Design the metal fork for a detachable eating head that goes through the dishwasher and must be safe with food. From the plane where the head meets its handle, on the handle's centre line, the tips lie 86.5 mm ahead; the rear end is moulded into a plastic sleeve, in a layer between 5.1 and 10.2 above the line, and leaves the sleeve 24.6 ahead; and a 2 x 6 mm magnet must lie lengthwise in the metal, 11.5 ahead and 7.2 above, to work a switch in the handle. It lifts 50 g of food and takes 10 N up or sideways spread over the tips, or 40 N straight back; the head should be no wider than 28 mm to suit the mouth, and 20,000 are made a year.

Food, dishwasher and 20,000 a year point to stainless 304, blanked from strip and pressed to shape. Thickness follows from the neck, where the metal leaves the plastic 62 mm behind the tips. At 8.2 wide and 1.8 thick it sees 10 × 62 / 4.43 = 140 MPa, against about 210 at yield.

The tang lies at 7.2, with plastic above and below. Two notches in its edges anchor it, and a slot takes the magnet. The neck then bends down by 25°, and the bowl curves up again, so food rests in a hollow and the tips come back near the tang's height. That keeps the bending small when food is speared.

The head is 24.8 wide, with four tines 40 long. Slots of 2.9 at the root widen toward the tips. A bevel from below thins the points. A single inner tine bends at about 7 N, the price of slim tines.

Blanking leaves a burr on the edges that can cut lips and tongue. So after pressing, and before the sleeve is moulded on, all edges from the neck to the tips are ground round to 0.2 and polished, between the tines too, with abrasive belts narrow enough for the slots. The points end 0.6 thick, which leaves room for a round above and below. A note on the drawing calls for this; the model leaves out so small a round.

The part in OpenSCAD (millimetres):

```openscad
// Fork. y runs toward the tips from the handle's rear tip, which lies 88.5 behind the plane where head and handle meet; z counts up from the handle's centre line.

$fn = 96;

SEAM = 26.4;  // sizes the block that cuts the fork to shape
LENGTH = 175;
PLAY = 0.1;  // the magnet's slot is three times this longer than the magnet
MAGNET_D = 2;
MAGNET_L = 6;
GLUE = 0.08;
FORK_T = 1.8;  // drawn with sharp edges; from the neck to the tips they are ground round to 0.2 and polished after pressing
TANG_Y = 92.5;
TANG_Z = 7.2;
TANG_HALF = 4.1;
TANG_MAGNET_Y = 100;
TANG_NOTCH_Y = 95;
NECK_Y = 110;
NECK_R = 8;
NECK_ANGLE = 25;
RAMP_L = 9;
BOWL_R = 24;
TINE_ANGLE = 12;
// from above, the tang widens into the head
WAIST_Y = 114.5;
WAIST_R = 3.9;
SHOULDER_ANGLE = 56;
SHOULDER_L = 2.6;
SHOULDER_R = 8.2;
SIDE_ANGLE = 5;
FORK_SIDE = [[12.3, 135], [12.4, 143], [12.3, 151.5], [11.9, 157.5], [11.2, 163.5], [10.4, 169.5], [9.6, LENGTH]];
TINE_ROOT = 135;
OUTER_SLOT = [[3.9, 6.8], [4.2, 8]];  // edges at the root and at the tips
MIDDLE_SLOT = [1.45, 2];
CORNER_R = 1.2;  // at the tang's end and the roots of the slots
TIP_R = 0.7;
POINT_Z = 9.4;  // the bevel that thins the tips from below
POINT_ANGLE = 24;

function end(list) = list[len(list) - 1];
function reverse(list) = [for (i = [len(list) - 1 : -1 : 0]) list[i]];
function ahead(angle) = [cos(angle), sin(angle)];
function left(angle) = [-sin(angle), cos(angle)];

// An arc that leaves p at the given heading; a positive turn goes left.
function arc(p, heading, r, turn, n = 32) =
    [for (i = [0 : n]) p + sign(turn) * r * (left(heading) - left(heading + turn * i / n))];

// Velocities at the points of a smooth cubic spline; those at its ends stay as given.
function velocities(p, h, v, rounds = 40) =
    rounds == 0 ? v :
    velocities(p, h, [for (i = [0 : len(p) - 1])
        i == 0 || i == len(p) - 1 ? v[i] :
        (3 * (h[i] / h[i - 1] * (p[i] - p[i - 1]) + h[i - 1] / h[i] * (p[i + 1] - p[i]))
            - h[i] * v[i - 1] - h[i - 1] * v[i + 1]) / (2 * (h[i - 1] + h[i]))
    ], rounds - 1);

// A spline through the points p, without the first of them.
function spline(p, first, last, n = 10) =
    let (
        h = [for (i = [0 : len(p) - 2]) norm(p[i + 1] - p[i])],
        v = velocities(p, h, [for (i = [0 : len(p) - 1]) i == 0 ? first : last])
    )
    [for (i = [0 : len(p) - 2], k = [1 : n])
        let (t = k / n, u = 1 - t)
        (1 + 2 * t) * u * u * p[i] + (1 + 2 * u) * t * t * p[i + 1]
            + h[i] * t * u * (u * v[i] - t * v[i + 1])];

// The fork from the side, in y and z: its middle, or a line that far above it.
function fork_line(above, start = TANG_Y - 1) =
    let (
        neck = arc([NECK_Y, TANG_Z + above], 0, NECK_R + above, -NECK_ANGLE),
        ramp = end(neck) + RAMP_L * ahead(-NECK_ANGLE),
        bowl = arc(ramp, -NECK_ANGLE, BOWL_R - above, NECK_ANGLE + TINE_ANGLE)
    )
    concat([[start, TANG_Z + above]], neck, bowl,
           [end(bowl) + (LENGTH - TINE_ROOT + 10) * ahead(TINE_ANGLE)]);

// The right half of the fork's outline from above, with sharp tips and slots.
function fork_half() =
    let (
        corner = arc([TANG_HALF - CORNER_R, TANG_Y], 0, CORNER_R, 90),
        waist = arc([TANG_HALF, WAIST_Y], 90, WAIST_R, -SHOULDER_ANGLE),
        slant = end(waist) + SHOULDER_L * ahead(90 - SHOULDER_ANGLE),
        shoulder = arc(slant, 90 - SHOULDER_ANGLE, SHOULDER_R, SHOULDER_ANGLE - SIDE_ANGLE),
        tip = end(FORK_SIDE) - FORK_SIDE[len(FORK_SIDE) - 2],
        side = spline(concat([end(shoulder)], FORK_SIDE), ahead(90 - SIDE_ANGLE), tip / norm(tip))
    )
    concat(corner, waist, shoulder, side, [
        [OUTER_SLOT[1][1], LENGTH], [OUTER_SLOT[0][1], TINE_ROOT],
        [OUTER_SLOT[0][0], TINE_ROOT], [OUTER_SLOT[1][0], LENGTH],
        [MIDDLE_SLOT[1], LENGTH], [MIDDLE_SLOT[0], TINE_ROOT]
    ]);

// The fork from above.
module fork_face() {
    half = fork_half();
    difference() {
        offset(r = TIP_R) offset(delta = -TIP_R)
            offset(r = -CORNER_R) offset(delta = CORNER_R)
                polygon(concat(half, [for (p = reverse(half)) [-p[0], p[1]]]));
        for (side = [-1, 1])  // notches that anchor the tang
            translate([side * (TANG_HALF + 0.7), TANG_NOTCH_Y])
                circle(1.3);
        translate([0, TANG_MAGNET_Y])  // slot for the switch magnet, which lies along the reed
            offset(r = 0.3)
                square([MAGNET_D + 2 * GLUE - 0.6, MAGNET_L + 3 * PLAY - 0.6], center = true);
    }
}

module fork() {
    difference() {
        intersection() {
            linear_extrude(4 * TANG_Z, center = true)
                fork_face();
            rotate([90, 0, 90])
                linear_extrude(30, center = true)
                    polygon(concat(fork_line(-FORK_T / 2), reverse(fork_line(FORK_T / 2))));
        }
        translate([0, LENGTH, POINT_Z])
            rotate([POINT_ANGLE, 0, 0])
                translate([-SEAM, -SEAM / 2, -SEAM])
                    cube([2 * SEAM, SEAM, SEAM]);
    }
}

fork();
```
